- Job: double the flange of a bent steel bracket where a rail bolt tries to lift it.
- The flange is 8 mm thick, with a slot 54 × 21 mm along it. Datum: the line where the flange's bend ends, opposite the slot's middle.
- The slot's centreline is 19.3 mm out from that line. The bracket's leg is 8 mm behind the line, and the flange's free edge at least 57 mm out.
- The 19 mm bolt stands 17 mm from the slot's middle, with a 38 mm washer bearing on this part.
- A rib 6.35 mm thick, with 5 mm welds, stands on this part 45.4 mm from the slot's middle. It runs from 2 to 44 mm out.
- The bolt's length leaves 9.8 mm for this part and projecting thread.
- Lift at the bolt: 29.4 kN.
- Wet and salty, under a truck.
- 6,000 a year, half for left-hand and half for right-hand brackets.

Two 8 mm layers welded together have four times the bending strength of one, and 8 mm still leaves 1.8 mm of bolt thread showing. So the pad is 8 mm S355, laser-cut with its slot.

The slot matches the flange's and sits in the middle of the pad's length, so one blank serves both hands. At 120 mm long, the pad runs 6 mm past the rib's outer weld. At 48 mm wide, it stops 9 mm short of the flange's edge, which leaves a ledge for its own weld.

The inner edge lies on the bend line. That leaves an 8 mm groove to the leg, and filling it with weld ties the pad straight to the leg. The washer reaches to within 0.3 mm of this edge, and the bolt's 1 mm of play in the slot can carry it over the weld. So under the washer the weld must not stand proud of the pad: grind it flush there before the rib goes on. Between slot and inner edge 8.8 mm of metal remains, just over one thickness. The corners have a 4 mm radius.

The model, in CadQuery:

```python
"""Flange pad. Origin on the top face, in the middle of the edge that lies along the bend."""

from math import radians, tan
import cadquery as cq

INCH = 25.4
RAIL_PITCH = 13 * INCH
RAIL_L = 47 * INCH
BRACKET_T, BRACKET_R = 8, 8
CHASSIS_Y, CHASSIS_TAPER = 527, 1  # outer face of each chassis member, and its angle; the truck's front is +X
REAR_SLOT_L = 54  # in the top flange; its inner end stands out beside the rail
FRONT_SLOT_L = 44
PAD_L, PAD_W, PAD_T, PAD_R = 120, 48, BRACKET_T, 4
PAD_Y = BRACKET_T + BRACKET_R  # it starts where the bend ends, which leaves a groove for its weld to the leg
PLATE_L = 2.5 * INCH  # the bolt's nut plate, which lies inside the end of the rail and so sets the bolt's place
BOLT_Y = (RAIL_L - PLATE_L) / 2
BOLT_HOLE = 21
SLOT_END, SLOT_SKEW = (RAIL_PITCH + BOLT_HOLE) / 2, RAIL_PITCH / 2 * tan(radians(CHASSIS_TAPER))
FLANGE_SLOTS = [(length, (side * (SLOT_END - length / 2), BOLT_Y - CHASSIS_Y + side * SLOT_SKEW))
                for side, length in ((-1, REAR_SLOT_L), (1, FRONT_SLOT_L))]
REAR_SLOT_Y = FLANGE_SLOTS[0][1][1]

slot = (
    cq.Workplane("XY")
    .center(0, REAR_SLOT_Y - PAD_Y)
    .slot2D(REAR_SLOT_L, BOLT_HOLE)
    .extrude(-PAD_T)
)

pad = (
    cq.Workplane("XY")
    .center(0, PAD_W / 2)
    .rect(PAD_L, PAD_W)
    .extrude(-PAD_T)
    .edges("|Z")
    .fillet(PAD_R)
    .cut(slot)
)

result = pad
```
